The side brush of a robot vacuum flicks crumbs from skirting boards toward the suction mouth. This note covers the arms that join its hub to its bristles. Datum: the brush's axis, heights above the floor.

The hub is acetal, 12.4 mm in diameter, from 5.5 to 11.4. Three lugs on it reach 8 mm from the axis, 4 mm wide and 2 mm high, centred at 7.7, at 60, 180 and 300 degrees. A screw head, 5.5 mm across, sits under it down to 3.1. Three nylon tufts lie at 0, 120 and 240 degrees. Their roots are 2.2 mm thick and run from 20 to 29 mm out at height 7.7.

The brush turns at 150 rpm in an opening of 30.5 mm radius, with a fixed face above it at 12. In a jam it sees 0.15 N m. Arms must give way to chair legs and cables, and spring back. Wet dust and hair; 300,000 yearly.

Arms that bend round a chair leg call for a rubbery material, and the hub and tufts must be gripped for good. So TPE is moulded over both in one shot.

TPE doesn't bond to acetal. The hub's three lugs lie buried in the soft body and carry the torque instead.

The tufts have no such key. Their roots are smooth and straight, and ordinary TPE doesn't bond to nylon either, so in that only friction would keep a tuft from being pulled out. The material is therefore a TPE grade made to bond to nylon (PA6). The tufts go into the mould dry and warm, because damp or cold nylon weakens the bond. It covers π x 2.2 mm x 8 mm = 55 mm2 of each root. Should a jam wind an arm round the 10 mm body, its tuft is pulled with at most 0.15 N m / 10 mm = 15 N, or 0.27 N/mm2, which is little for such a bond.

The arms are plain round bars of 4.2 mm, 28 mm long from the axis. That leaves 2.5 mm to the edge of the opening. Each holds 8 mm of its tuft's root, with 1 mm of TPE all round. A jam puts at most 0.15 N m / 28 mm = 5.4 N on an arm's end, which then bends away.

The middle body swells to 10 mm radius at the arms' height, to root them. Below, it narrows to a soft collar round the screw's head and ends 3.6 mm above the floor. Its top is level with the hub at 11.4, so it clears the fixed face by 0.6 mm.

The model, in OpenSCAD:

```openscad
// Side brush.

$fn = 96;
eps = 0.01;

DRAFT = 1;
SIDE_ARM_Z = 7.7;
SIDE_ARM_R = 28;
SIDE_HUB_R = 6.2;
SIDE_HUB_Z = [5.5, 11.4];

TUFT_ROOT = [SIDE_ARM_R - 8, 2.2];  // smooth nylon, held by a TPE grade that bonds to PA6

low = SIDE_HUB_Z[0];
high = SIDE_HUB_Z[1];

rim_r = 9.2;
belly_r = 10;
rim_round = 1;
rim_lean = atan((belly_r - rim_r) / (high - SIDE_ARM_Z));

// A block that narrows by the draft both ways from its parting plane, z = 0.
module twin(size, half) {
    inset = 2 * half * tan(DRAFT);
    for (side = [0, 1])
        mirror([0, 0, side])
            linear_extrude(half, scale = [1 - inset / size[0], 1 - inset / size[1]])
                square(size, center = true);
}

// A radial rod at arm height, from radius r0 to r1.
module rod(d, r0, r1) {
    translate([r0, 0, SIDE_ARM_Z])
        rotate([0, 90, 0])
            cylinder(d = d, h = r1 - r0);
}

// The hub before its holes, with three lugs that key the soft arms.
module side_hub_room() {
    // The hub's outside, crowned for draft.
    rotate_extrude()
        polygon([
            [0, low],
            [SIDE_HUB_R - 0.1, low],
            [SIDE_HUB_R, SIDE_ARM_Z],
            [SIDE_HUB_R - 0.1, high],
            [SIDE_HUB_R - 0.1, high + eps],
            [0, high + eps]
        ]);

    for (k = [0:2])
        rotate(120 * k + 60)
            translate([SIDE_HUB_R + 0.4, 0, SIDE_ARM_Z])
                twin([2.8, 4], 1);
}

module ring() {
    round_r = rim_r - rim_round * tan(45 - rim_lean / 2);
    steps = 24;
    rotate_extrude()
        polygon(concat(
            [[3.2, low], [3.3, 3.6], [7.5, 4.4], [belly_r, SIDE_ARM_Z]],
            [for (i = [0:steps])
                let (a = rim_lean + (90 - rim_lean) * i / steps)
                [round_r + rim_round * cos(a), high - rim_round + rim_round * sin(a)]],
            [[3.2, high]]
        ));
}

module brush() {
    difference() {
        union() {
            ring();
            for (k = [0:2])
                rotate(120 * k)
                    rod(4.2, 7, SIDE_ARM_R);
        }
        for (k = [0:2])
            rotate(120 * k)
                rod(TUFT_ROOT[1], TUFT_ROOT[0], SIDE_ARM_R + 1);
        side_hub_room();
    }
}

brush();
```
